We need the barrel of a double-acting air cylinder, 20,000 a year. A piston with a 50 mm two-way rubber seal runs in it, and magnetic switches strapped on outside must sense the piston's magnet.

The two end caps seat on its end faces, 124 mm apart. Measured inward from each end face:
- a 49.94 mm spigot enters 6 mm, with an O-ring groove from 1.7 to 3.7 mm
- four M8 screws on a 46.5 mm square reach 17 mm deep, each tightened to 9.4 kN.

The caps are 65 mm square, and the barrel shouldn't stand out beyond them. Air is at 10 bar, 15 bar at proof. A landing piston pushes a cap outward with up to 6.6 kN. The hall is at -10 to 60 °C and the air is unlubricated.

The barrel has to seal, guide and hold both caps, and stay transparent to a magnet. An extrusion in 6063-T6 does all that with one section: a 55 mm tube with four lobes, 13.5 mm wide, on the screw square. It measures 60 mm across, inside the caps.

The 2.5 mm wall carries 1.5 × 50 / (2 × 2.5) = 15 MPa at proof pressure. The lobes' 6.8 mm channels come out of the die at M8 tapping size, so the ends only need tapping, 21 mm deep for 17 mm of screw. That leaves 2.75 mm of metal outside the thread. Four screws clamp with 37.6 kN, far above the 6.6 kN landing. Roots between lobe and tube have a 1.5 mm radius.

Each end of the bore opens in a 30° cone, 1.5 mm long. It leads the seals in and ends before the O-ring's groove. The bore is honed and hard anodised against wear from the seal.

The part in CadQuery (millimetres):

```python
"""Barrel: z = 0 midway between its end faces, bore along z."""

from math import hypot, radians, sqrt, tan
import cadquery as cq

BORE = 50
STROKE = 80
BODY_L = 106 + STROKE
BOLT_SQUARE = 46.5
BOLT_D = 8
BOLT_CORE = 6.8
LEAD_ANGLE = 30  # lead-ins for seals
CAP_L = 31
BARREL_L = BODY_L - 2 * CAP_L
TUBE_D, LOBE_W, LOBE_ROOT_R = 55, 13.5, 1.5
BARREL_TAP, LEAD_IN = 21, 1.5


def slope(length, angle):
    return length * tan(radians(angle))


def barrel_body():
    base = cq.Workplane("XY", origin=(0, 0, -BARREL_L / 2))
    body = base.circle(TUBE_D / 2).extrude(BARREL_L)
    for angle in (0, 90):
        lobes = base.slot2D(BOLT_SQUARE * sqrt(2) + LOBE_W, LOBE_W, angle).extrude(BARREL_L)
        body = body.union(lobes)
    return (
        body.rotate((0, 0, 0), (0, 0, 1), 45)
        .edges("|Z")
        .filter(lambda e: abs(hypot(e.Center().x, e.Center().y) - TUBE_D / 2) < 0.01)
        .fillet(LOBE_ROOT_R)
    )


mouth_r = BORE / 2 + slope(LEAD_IN, LEAD_ANGLE)
bore = (
    cq.Workplane("XZ")
    .polyline([
        (0, -BARREL_L / 2),
        (mouth_r, -BARREL_L / 2),
        (BORE / 2, -BARREL_L / 2 + LEAD_IN),
        (BORE / 2, BARREL_L / 2 - LEAD_IN),
        (mouth_r, BARREL_L / 2),
        (0, BARREL_L / 2),
    ])
    .close()
    .revolve(360, (0, 0), (0, 1))
)

barrel = (
    barrel_body()
    .cut(bore)
    .faces(">Z")
    .workplane(origin=(0, 0, 0))
    .rarray(BOLT_SQUARE, BOLT_SQUARE, 2, 2)
    .hole(BOLT_CORE)
)
for end in (">Z", "<Z"):
    barrel = (
        barrel.faces(end)
        .workplane(origin=(0, 0, 0))
        .rarray(BOLT_SQUARE, BOLT_SQUARE, 2, 2)
        .hole(BOLT_D, BARREL_TAP)
    )

result = barrel
```
